Background: a cover for the outside of a mower's track, which also ties the outer ends of the road axles together.

Coordinates are y rearward from the machine's datum and z from the ground. The part's inner face is one flat plane.

- M10 axle bolts at y −338, −138, 62 and 262, all at z 100.
- M6 posts at y −238 and 162, z 100.
- A bracket takes M6 screws at y 232, z 220, 262 and 304. An angle stiffener behind takes M6 at z 327, y 144, 284, 380 and 476.
- The sprocket's centre bolt, 13 mm across flats, lies at y 463, z 257 and must be reachable with a socket.
- A domed cap, 33 mm across in this plane, is set anywhere from z 317 to 382 at y 42.
- Load: 250 N inward at y 533, z 257.
- Stones, mud and rain. 600 a year, usable on either side.

Every mating point lies in one plane, so this stays a flat plate: 3 mm S235, laser-cut and painted. Without bends the same piece fits both sides.

Six chevron slots, for decoration, each interrupt 84 mm of the height. The shove bends the plate most at the slot just behind the bracket, 278 mm away, where 223 of 307 mm remain: 250 × 278 / (223 × 3² / 6) gives about 210 MPa, against 235. The stiffener's share comes on top. The load won't spread evenly over that height, so a shove test should confirm it.

The outline wraps the road axles at 58 mm radius and the sprocket's axis at 92. A notch in the upper edge leaves the cap free over its whole range. A 30 mm hole on the sprocket's axis admits the socket. Axle holes are 11 mm and the small ones 6.6.

CAD program (build123d, mm):

```python
"""Guard, drawn lying flat: x here is the machine's y, and y here is its z, the height from the ground."""

from math import acos, atan2, cos, hypot, sin
from build123d import *

PLATE = 3
CLEAR = {3: 3.2, 5: 5.5, 6: 6.6, 8: 9, 10: 11}
BAND = 10
RIB_H = 10
WHEEL_R = 80
AXLE_Z = WHEEL_R + BAND + RIB_H
ROAD_YS = [-338 + 200 * i for i in range(4)]
TOP = (42, 352)
DRIVE = (463, 257)
STATIONS = [(y, AXLE_Z) for y in ROAD_YS] + [TOP]
POST_YS = (-238, 162)
GUARD_NOSE_R, GUARD_TAIL_R, GUARD_ACCESS_D, NOTCH_Z = 58, 92, 30, 293
CHEVRON_AT, CHEVRON_APEXES, CHEVRON_H, CHEVRON_BACK, CHEVRON_W = (232, 262), (50, 90, 130), 84, 27, 8
BRACKET_ZS = (-42, 0, 42)
STIFFENER_YS, STIFFENER_Z = (144, 284, 380, 476), 327


def wrap(circles):
    """The taut outline round (u, v, radius) circles, taken anticlockwise; a negative radius is a hollow corner."""
    runs = []
    for (u, v, r), (p, q, s) in zip(circles, circles[1:] + circles[:1]):
        a = atan2(q - v, p - u) - acos((r - s) / hypot(p - u, q - v))
        runs.append((Vector(u + r * cos(a), v + r * sin(a)), Vector(p + s * cos(a), q + s * sin(a))))
    edges = []
    for (start, end), (following, _) in zip(runs, runs[1:] + runs[:1]):
        edges += [Edge.make_line(start, end), Edge.make_tangent_arc(end, (end - start).normalized(), following)]
    return Face(Wire(edges))


GUARD_BOLTS = [(y, AXLE_Z) for y in POST_YS]
BRACKET_SCREWS = [(CHEVRON_AT[0], CHEVRON_AT[1] + z) for z in BRACKET_ZS]
STIFFENER_SCREWS = [(y, STIFFENER_Z) for y in STIFFENER_YS]

y, z = TOP
top = DRIVE[1] + GUARD_TAIL_R
notch = [(y + 36, top - 8, 8), (y - 4, NOTCH_Z, -14), (y - 33, top - 22, 8)]
with BuildPart() as guard:
    with BuildSketch():
        add(wrap([(*STATIONS[0], GUARD_NOSE_R), (*STATIONS[3], GUARD_NOSE_R), (*DRIVE, GUARD_TAIL_R), *notch]))
        for way in (-1, 1):
            for apex in CHEVRON_APEXES:
                half = [(way * (apex + side * CHEVRON_W / 2 - back), rise) for side in (1, -1) for back, rise in ((CHEVRON_BACK, -CHEVRON_H / 2), (0, 0), (CHEVRON_BACK, CHEVRON_H / 2))[::side]]
                with Locations(CHEVRON_AT):
                    Polygon(*half[::way], align=None, mode=Mode.SUBTRACT)
        for d, points in ((GUARD_ACCESS_D, [DRIVE]), (CLEAR[10], STATIONS[:4]), (CLEAR[6], GUARD_BOLTS + BRACKET_SCREWS + STIFFENER_SCREWS)):
            with Locations(*points):
                Circle(d / 2, mode=Mode.SUBTRACT)
    extrude(amount=PLATE)

result = guard.part
```
